I need the 630 A current path through a 12 kV bushing that leans outward by 8°. Two outer phases use it, leaning opposite ways. Heights run along its axis from the roof's face.

Epoxy surrounds it from −150 to 199 mm, silicone to 202. A metal collar grips the epoxy up to 20.

On top, a blade's hinge clamp, bored 20 mm and 28 mm high, must rest at 203 and be turned into line with its blade. If a blade sticks shut, its hinge, at 231 and 46 mm beside the axis, pushes with 470 N up and 310 N toward the axis.

Below, a foil link lies 7 mm to one side of the axis, a steel hanger with a 2 mm shim 9 mm to the other. Two M10 bolts cross them at −174.5, 2.2 mm toward the breaker's middle, and −198.3, 1.2 mm away from it. A crank's hub turns below −222.

Maximum 3.5 A/mm²; outdoors; 3,000 a year.

Clamp, link and hanger all hang on one bar, so I kept it in one piece of ETP copper, 25 mm thick. A jammed blade bends it at the collar with (310 × 211 + 470 × 46) / 1,534 = 57 MPa, not counting the epoxy.

The top is a plain 20 mm shank. Its shoulder at 203 mm carries the clamp, and being round it lets the clamp turn to its blade before it is tightened. The shank is 43 mm long and carries 630 / 314 = 2.0 A/mm².

Two flats at the foot leave a 14 mm tongue, with the foil link on one face and the shimmed hanger on the other. Link and hanger stand plumb while the bushing leans, so the two 10.5 mm holes stand on a line 8° off the bar's axis. Turned round by half, the same part fits the opposite phase. Beside a hole 184 mm² remain: 3.4 A/mm².

The bar ends at −211, clear of the crank. It is turned and knurled, then milled and drilled at the tongue.

Were the bar smooth all along the epoxy, only the resin's bond and shrinkage would keep it from turning or being pulled up. So a diamond knurl of 1 mm pitch is rolled on it from 150 to 190 mm, and keys it in the resin. Over the knurl's 3,140 mm², a jammed blade's 470 N shear the resin with only 0.15 MPa. The bar bends most at the collar, so the knurl lies well above that. The program draws it plain, as it would a thread.

The part in build123d (millimetres):

```python
"""Load conductor."""

import math
from functools import cache
from build123d import *

LID_Y, EAVES_Z, RIDGE_Y, SLOPE = 280, 410, 102, 8
RIDGE_Z = EAVES_Z + (LID_Y - RIDGE_Y) * math.tan(math.radians(SLOPE))
BUSHING_Y = 191
TRUNK_TOP = 202
STUD_TOP = 246
TONGUE_Z = -190
CONDUCTOR_D = 25
TONGUE_T = 14
TONGUE_TOP = -156
LAP_ZS = (226, 250)
LAP_HOLE = 10.5
LAP_EDGE = 13
STUD_L, STUD_RELIEF = STUD_TOP - TRUNK_TOP - 1, (16.4, 4)  # the relief as (diameter, width)
STUD_START = STUD_TOP - STUD_L + STUD_RELIEF[1]
POLE_Y = BUSHING_Y + TONGUE_Z * math.sin(math.radians(SLOPE))
SIDES = (-1, 1)
X = Vector(1, 0, 0)
CUT = Mode.SUBTRACT
STANDING = (Align.CENTER, Align.CENTER, Align.MIN)


def roof_place(x, y):
    run = max(abs(y) - RIDGE_Y, 0)
    return Pos(x, y, RIDGE_Z - run * math.tan(math.radians(SLOPE))) * Rot(math.copysign(SLOPE, -y) if run else 0, 0, 0)


def on_roof(x, phase):
    return roof_place(x, phase * BUSHING_Y)


def block(xs, ys, zs, mode=Mode.ADD):
    with Locations((min(xs), min(ys), min(zs))):
        Box(abs(xs[1] - xs[0]), abs(ys[1] - ys[0]), abs(zs[1] - zs[0]), align=Align.MIN, mode=mode)


def boss(d, start, way, length, mode=Mode.ADD):
    with Locations(Plane(start, z_dir=way).location):
        Cylinder(d / 2, length, align=STANDING, mode=mode)


def drill(d, start, way, depth):
    boss(d, start, way, depth, CUT)


def outline(points, plane=Plane.XY):
    """A closed sketch through (u, v) or (u, v, corner radius)."""
    flat = [p[:2] for p in points]
    if sum(a[0] * b[1] - b[0] * a[1] for a, b in zip(flat, flat[1:] + flat[:1])) < 0:
        flat.reverse()
    with BuildSketch(plane) as sketch:
        Polygon(*flat, align=None)
        for point in points:
            if len(point) == 3:
                fillet(sketch.vertices().sort_by_distance((*point[:2], 0))[0], point[2])
    return sketch.sketch


def turn(*points, mode=Mode.ADD):
    """Revolves a half section of (radius, z) about z."""
    revolve(outline(points, Plane.XZ), Axis.Z, mode=mode)


def lap_holes(phase):
    """As seen from a bushing; on the leaning ones too they stand plumb, one over the other."""
    return [(on_roof(0, phase).inverse() * Pos(0, phase * POLE_Y, z)).position for z in LAP_ZS]


@cache
def conductor(phase, threaded):
    """Ends in a stud M20 for the line, or in a plain shank for the hinge clamp. A knurl under that keys it in the cast core:
    diamond, pitch 1, rolled on from z = 150 to 190, and drawn plain."""
    r, neck, shoulder, end = CONDUCTOR_D / 2, STUD_RELIEF[0] / 2, STUD_TOP - STUD_L, round(lap_holes(phase)[0].Z) - LAP_EDGE
    root = [(neck, shoulder), (neck, STUD_START), (10, STUD_START)] if threaded else [(10, shoulder)]
    with BuildPart() as part:
        turn((0, end), (r, end, 2), (r, shoulder), *root, (10, STUD_TOP - 2), (8, STUD_TOP), (0, STUD_TOP))
        for s in SIDES:  # flats for the pole's terminals
            block((s * TONGUE_T / 2, s * r), (-r, r), (end, TONGUE_TOP), CUT)
        for point in lap_holes(phase):
            drill(LAP_HOLE, point - X * r, X, 2 * r)
    return part.part


result = conductor(1, False)
```
